With the motor's power off, an operator turns a feed screw by the rear shaft of its motor, to move a small table and try its limit switches. This part is what the fingers hold.

- The shaft is 8 mm in diameter and stands 19 mm out of the motor. A flat 0.5 mm deep runs from 3 mm out to the shaft's end.
- The part must stay 1 mm clear of the motor and not reach past the shaft's end.
- Turning the screw against its full working load takes 0.18 N m.
- Under power the shaft spins at up to 600 rpm with the part on it, within reach of hands.
- A hose passes 31 mm to one side of the axis.
- Dry laboratory use; 20 a year.

Fingers must supply 0.18 N m. On a 30 mm rim that is 0.18/0.015 = 12 N, which is comfortable, and the rim keeps 16 mm from the hose. Because the part spins at 600 rpm under power, it is plain and round, with no crank or spoke to strike a hand.

It is turned from aluminium 6061-T6 and anodised. An 11 mm thick rim sits on a hub 18 mm in diameter and 7 mm long. Together they fill the 18 mm of shaft left beyond the gap. The hub faces the motor, and its 5 mm wall takes an M4 set screw 4.5 mm from the end. Halfway along the hub, that screw would not seat on the shaft's flat: it would span 2.5 to 6.5 mm from the motor, and the flat starts at 3 mm, so even with its chamfered point it would catch on the flat's shoulder. At 4.5 mm from the hub's end, the screw starts 3.5 mm from the motor, 0.5 mm clear of the shoulder, and the hole still ends 0.5 mm short of the rim. The bore runs right through, and the outer edges have 0.5 mm chamfers.

CAD program (OpenSCAD, mm):

```openscad
// Hand knob, along z from the hub's end, which lies 1 mm off the motor.

$fn = 96;

LEAD_IN = 0.5;  // chamfer on the bore's mouth and the outer edges
STEPPER_SHAFT = 8;
KNOB_D = 30;
KNOB_T = 11;
KNOB_HUB_D = 18;
KNOB_HUB_L = 7;
KNOB_SCREW_Z = 4.5;  // past the hub's middle, so that the set screw clears the shoulder of the shaft's flat
KNOB_SCREW_D = 4;
KNOB_SCREW_DEPTH = (KNOB_HUB_D - STEPPER_SHAFT) / 2 + 1;
eps = 0.01;

// The solid turned from a half section through [diameter, z] points.
module turned(profile) {
    rotate_extrude()
        polygon([for (p = profile) [p[0] / 2, p[1]]]);
}

module set_screw_hole() {
    translate([0, KNOB_HUB_D / 2 + eps, KNOB_SCREW_Z])
        rotate([90, 0, 0])
            cylinder(d = KNOB_SCREW_D, h = KNOB_SCREW_DEPTH + eps);
}

KNOB_PROFILE = [
    [KNOB_HUB_D - 2 * LEAD_IN, 0],
    [KNOB_HUB_D, LEAD_IN],
    [KNOB_HUB_D, KNOB_HUB_L],
    [KNOB_D - 2 * LEAD_IN, KNOB_HUB_L],
    [KNOB_D, KNOB_HUB_L + LEAD_IN],
    [KNOB_D, KNOB_HUB_L + KNOB_T - LEAD_IN],
    [KNOB_D - 2 * LEAD_IN, KNOB_HUB_L + KNOB_T]
];

difference() {
    turned(concat(
        [[STEPPER_SHAFT, LEAD_IN], [STEPPER_SHAFT + 2 * LEAD_IN, 0]],
        KNOB_PROFILE,
        [[STEPPER_SHAFT, KNOB_HUB_L + KNOB_T]]
    ));
    set_screw_hole();
}
```
